Eight toy legs are to be lifted in turn by one rotating part that presses down their inner ends. It turns at 125 rpm about a fixed upright journal, 5.5 mm across at the top and slightly thicker below. Heights are from the floor. It rests on a face at 20.9 mm, 32.6 mm across, under a collar 8.6 mm across at 24.7 mm and a ceiling at 25.5 mm. From the ceiling a shaft bearing 4.6 mm across hangs down to 23.7 mm, 12 mm from the axis; its shaft can sink 0.15 mm lower. A 16-tooth pinion, module 0.5, drives it from 24 mm away, with teeth from 22.4 mm up. The legs' round noses, 2.2 mm wide, lie 18.5 mm from the axis with their tops at 21.1 mm; beyond 19.8 mm the legs rise higher. Each nose must go down at least 1 mm and no more than 1.4 mm, about four times a second, pushing back with less than 1 N. Teeth can see 10 N. Annual quantity: 200,000.

A centre distance of 24 mm with a 16-tooth pinion gives 80 teeth on a 40 mm pitch circle. At 125 rpm, two lobes make 4.2 lifts a second.

The track is a ring on the underside, from 17.6 to 19.2 mm radius. That lies outside the 32.6 mm face and inside the rising legs. Between lobes it stays at 21.15 mm as drawn, 0.05 mm clear of the noses. The lobes drop 1.2 mm, so each nose goes down 1.15 mm, or 1.05 mm when the legs push the hub up against the collar. With the hub down on its face the track lies 0.15 mm lower: it then keeps the noses 0.1 mm down between lobes and presses them 1.3 mm down at the crests, still within 1.4 mm. Each lobe spans 96 degrees and has a 20 degree crest with eased flanks, so the legs do not jerk.

It is moulded in acetal, which slides well on the journal and on the noses. The teeth are 2.8 mm wide, and a 1.2 mm web joins rim to hub. The web's top is at 23.2 mm, so it passes under the hanging bearing and its shaft with at least 0.25 mm to spare. The hub is 8.6 mm across, with 0.15 mm of play below and 0.1 mm above. The bore follows the journal's taper with 0.2 mm of play. A small pad beside the hub takes the gate, where nothing runs.

The part in CadQuery (millimetres):

```python
"""Cam gear."""

import math
import cadquery as cq

NOSE_R = 18.5
MODULE, PRESSURE, ADDENDUM, DEDENDUM, THINNING = 0.5, 20, 0.5, 0.65, 0.07  # contact ratio 1.2 with the shafts 0.25 too far apart
CAM_TEETH = 80
CAM_Z, CAM_W, CAM_WEB, CAM_HUB, CAM_RING = 22, 2.8, 1.2, 8.6, (17.6, 19.2)
CAM_HUB_TOP, CAM_GATE = 24.6, (6.5, 2)  # the hub bears on a collar under the ceiling, so that the pad for the gate runs clear: its radius and diameter
CAM_DWELL_Z, CAM_STROKE, CAM_LOBE, CAM_CREST = 21.15, 1.2, 96, 20  # two lobes; widths in degrees
HOUSING_Z = 25.5
JOURNAL_D = 5.6  # nominal: the journal's top is 0.1 thinner, the bore's top 0.15 wider; journal and teeth run in silicone grease
WELL_ROOF = 18.9
WELL_TOP = 20.9


def polar(radius, degrees):
    return radius * math.cos(math.radians(degrees)), radius * math.sin(math.radians(degrees))


def slope(degrees):
    return math.tan(math.radians(degrees))


def post(x, y, d, z0, z1, draft=0.6):
    """A round post or core pin, d across at its free end z1 and thicker at its root z0."""
    height = abs(z1 - z0)
    cone = cq.Solid.makeCone(d / 2 + height * slope(draft), d / 2, height, cq.Vector(x, y, z0), cq.Vector(0, 0, z1 - z0))
    return cq.Workplane(obj=cone)


def gear_profile(plane, teeth, module=MODULE):
    """An involute spur gear with a tooth on +x."""
    pitch = module * teeth / 2
    base, root, tip = pitch * math.cos(math.radians(PRESSURE)), pitch - DEDENDUM * module / MODULE, pitch + ADDENDUM * module / MODULE

    def involute(radius):
        a = math.acos(base / radius)
        return math.tan(a) - a

    def at(radius, side, tooth):
        half = math.degrees((math.pi / 2 - THINNING / module) / teeth + involute(pitch) - involute(radius))
        return polar(radius, 360 * tooth / teeth + side * half)

    middle = (root + tip) / 2
    profile = plane.moveTo(*at(root, 1, -1))
    for k in range(teeth):
        profile = (
            profile.lineTo(*at(root, -1, k))
            .threePointArc(at(middle, -1, k), at(tip, -1, k))
            .lineTo(*at(tip, 1, k))
            .threePointArc(at(middle, 1, k), at(root, 1, k))
        )
    return profile.close()


inner, outer = CAM_RING
foot, crest, low = NOSE_R * math.sin(math.radians(CAM_LOBE / 2)), NOSE_R * math.sin(math.radians(CAM_CREST / 2)), CAM_DWELL_Z - CAM_STROKE

# the track that presses the levers down, with a lobe on +y and on -y
track = (
    cq.Workplane("XZ")
    .moveTo(crest, low)
    .bezier([(crest + 3, low), (foot - 3, CAM_DWELL_Z), (foot, CAM_DWELL_Z)], includeCurrent=True)
    .lineTo(outer + 1, CAM_DWELL_Z)
    .lineTo(outer + 1, CAM_Z)
    .lineTo(-outer - 1, CAM_Z)
    .lineTo(-outer - 1, CAM_DWELL_Z)
    .lineTo(-foot, CAM_DWELL_Z)
    .bezier([(-(foot - 3), CAM_DWELL_Z), (-(crest + 3), low), (-crest, low)], includeCurrent=True)
    .close()
    .extrude(outer + 1, both=True)
    .intersect(cq.Workplane("XY").circle(outer).circle(inner).extrude(CAM_Z))
)

gear = gear_profile(cq.Workplane("XY", origin=(0, 0, CAM_Z)), CAM_TEETH).extrude(CAM_W)
hub_bottom = WELL_TOP + 0.15
hub = cq.Workplane("XY", origin=(0, 0, hub_bottom)).circle(CAM_HUB / 2).extrude(CAM_HUB_TOP - hub_bottom)

result = (
    track.union(gear)
    .cut(post(0, 0, 2 * inner + 0.6, CAM_Z + CAM_W, CAM_Z + CAM_WEB, 1))
    .union(hub)
    .union(post(CAM_GATE[0], 0, CAM_GATE[1], CAM_Z, CAM_Z + CAM_W, 3))
    .cut(post(0, 0, JOURNAL_D + 0.15, WELL_ROOF, HOUSING_Z))
)
```
